The iron of a soldering robot floats 4 mm along its axis on a small linear guide, and this part is the fixed side of that float. Measure from the middle of the guide's block, on this part's front face. The block bolts there with M3 threads, 3 mm deep, at ±7.5 mm across and ±5 mm along. The iron's holder, 30 mm wide, has its back 10 mm in front of the face and rests between -26 and +26 mm along the axis. It must be stopped there and again 4 mm higher. A 4.5 mm spring in an upright bore of the holder, 15 mm out and 10.5 mm to one side, needs a seat at -26 mm; its set screw is turned from above. An adjusting bracket behind takes M4 screws at ±9.2 mm, 43.8 mm up. The load is 24 N. 300 a year.

The guide has no end stops of its own, so the plate brings them as two lugs. Milled from one bar in two set-ups, both lugs keep their distance from the guide without adjustment. The material is 6061, anodised.

The plate is 30 mm wide, 6 mm thick and 85 mm long. The lower lug's top is at -26 mm and the upper lug's underside at +30, which gives the 4 mm. Both reach 14 mm out and so catch the holder by 4 mm. At 24 N and 12 mm the lower lug sees under 2 MPa.

One corner of the lower lug runs on to 17.5 mm to seat the whole spring. The upper lug is cut back on that side, so a key reaches the set screw.

Counterbores 3.5 mm deep leave 2.5 mm under the M3 heads. Screws 5 mm long then enter the guide block by 2.5 mm and do not bottom. The M4 holes are tapped through.

CAD program (FreeCAD, mm):

```python
"""Tilt plate. Its two lugs end the iron's float; the lower one also seats the spring."""

import math
import FreeCAD as App
import Part
from FreeCAD import Vector


def pm(half, middle=0):
    """The two places that lie half to each side of a middle."""
    return (middle - half, middle + half)


def grid(firsts, seconds):
    return [(a, b) for a in firsts for b in seconds]


def polar(radius, angle):
    return (radius * math.cos(math.radians(angle)), radius * math.sin(math.radians(angle)))


def around(middles, points):
    """A pattern of points, repeated about each middle."""
    return [(x + a, y + b) for x, y in middles for a, b in points]


CLEARANCE = {2: 2.4, 3: 3.4, 4: 4.5, 5: 5.5, 6: 6.6, 8: 9}
COUNTERBORE = {3: 6, 4: 8, 5: 9.5, 6: 10.5, 8: 14}
FLOAT_GUIDE_H = 10
FLOAT_BLOCK_HOLES = grid(pm(7.5), pm(5))
ARC_R = 175
TILT_BOLTS = [polar(ARC_R, a) for a in pm(3, 90)]
HOLDER_Z = 131
HOLDER_H = 52
HOLDER_HALF = 15
FLOAT = 4
TILT_T = 6
TILT_SINK = 3.5


def on(level, points):
    """Spots on a face that looks along +x; points give the two other coordinates."""
    return [Vector(level, y, z) for y, z in points]


def block(xs, ys, zs):
    size = [abs(b - a) for a, b in (xs, ys, zs)]
    return Part.makeBox(*size, Vector(min(xs), min(ys), min(zs)))


def holes(spots, d, depth):
    return [Part.makeCylinder(d / 2, depth, p, Vector(-1, 0, 0)) for p in spots]


def screw_holes(spots, m, depth, sink=0):
    """Clearance holes, with a counterbore for a cap screw if sink is given."""
    tools = holes(spots, CLEARANCE[m], depth)
    if sink:
        tools += holes(spots, COUNTERBORE[m], sink)
    return tools


def tap_through(spots, m, wall):
    return holes(spots, m, wall)


low, high = -HOLDER_H / 2, HOLDER_H / 2 + FLOAT
plate = block((0, TILT_T), pm(HOLDER_HALF), (low - 6, ARC_R + 9 - HOLDER_Z))
plate = plate.multiFuse([
    block((-FLOAT_GUIDE_H - 4, 0), pm(HOLDER_HALF), (low - 6, low)),
    block((-FLOAT_GUIDE_H - 7.5, 0), (-HOLDER_HALF, -8), (low - 6, low)),
    block((-FLOAT_GUIDE_H - 4, 0), (-6, HOLDER_HALF), (high, high + 6)),
]).removeSplitter()

tools = screw_holes(on(TILT_T, FLOAT_BLOCK_HOLES), 3, TILT_T, TILT_SINK)
tools += tap_through(on(TILT_T, around([(0, -HOLDER_Z)], TILT_BOLTS)), 4, TILT_T)
for tool in tools:
    plate = plate.cut(tool)

result = plate
Part.show(result)
```
